In six joints of our robot's arm, a short shaft joins the motor's rotor to a strain wave gear. Please lay it out; distances are from its rear end.

- **Encoder magnet:** 6 mm across, 2.5 thick, in the rear end, flush with it. A chip on the board behind reads its field, which must not be weakened.
- **Ball bearing:** 8 x 16 x 5 mm, from 2 to 7 mm. The shaft may touch its inner ring only, which is about 10.6 mm across.
- **Rotor:** 12 mm bore, 10 mm long, from 8 mm on, glued.
- **Wave generator:** 8 mm bore, from 23 to 30 mm, pressed on. It supports the front end.

Torque reaches 0.8 N m, at up to 3,000 rpm. 300 a year.

Ordinary steel round the magnet would draw its field away from the chip. An austenitic stainless steel hardly does, and 303 also turns well, so the shaft is made from 14 mm bar in collets. Strength isn't the question: 0.8 N m in an 8 mm section is about 8 MPa.

The magnet sits in a 6.1 mm bore, 2.5 mm deep, at the very end, so nearly all of it lies ahead of the steel bearing. The wall round it is just under 1 mm.

From there the diameters step up and down again, so everything goes on from its own end. A 10 mm shoulder, only 0.3 mm long, meets the bearing's inner ring and keeps the 14 mm collar off the outer one. The collar's other face locates the rotor on an 11.94 mm seat, which leaves a thin gap for glue. The front journal is 0.03 mm oversize for the wave generator. The two 8 mm seats are ground.

CAD program (build123d, mm):

```python
"""Arm motor shaft, along z from its rear end, which lies at z = 9. Austenitic, and with the encoder's magnet ahead of the bearing, so that no iron shorts the field."""

from build123d import *

PRESS, SEAT, SLIP, LEAD = 0.03, 0.006, 0.06, 0.5  # interference of a press fit and of a bearing seat, clearance of a pilot, lead-in chamfer
SHAFT_Z0 = 9
MAGNET_D, MAGNET_T = 6, 2.5
ARM_BEARING_Z = 11
ARM_STACK_Z0 = 17
GEAR_Z0 = 31
ARM_SHAFT_D = 12


def half_section(*steps):
    """Half the section of a turned piece, from corners (diameter, z) or (diameter, z, chamfer)."""
    points = []
    for before, step, after in zip(steps[-1:] + steps, steps, steps[1:] + steps[:1]):
        here = Vector(step[0] / 2, step[1])
        points += [here + (Vector(d / 2, z) - here).normalized() * step[2] for d, z, *_ in (before, after)] if len(step) > 2 else [here]
    with BuildSketch(Plane.XZ) as section:
        with BuildLine():
            Polyline(*points, close=True)
        make_face()
    return section.sketch


more = 0

collar, gear = ARM_BEARING_Z + 5, GEAR_Z0 + more
with BuildPart() as shaft:
    revolve(half_section((MAGNET_D + 0.1, SHAFT_Z0), (8 + SEAT, SHAFT_Z0, 0.3), (8 + SEAT, collar), (10, collar), (10, collar + 0.3), (14, collar + 0.3), (14, ARM_STACK_Z0),
                         (ARM_SHAFT_D - SLIP, ARM_STACK_Z0), (ARM_SHAFT_D - SLIP, gear + 1, LEAD), (8 + PRESS, gear + 1), (8 + PRESS, gear + 8, LEAD), (0, gear + 8),
                         (0, SHAFT_Z0 + MAGNET_T), (MAGNET_D + 0.1, SHAFT_Z0 + MAGNET_T)), Axis.Z)

result = shaft.part
```
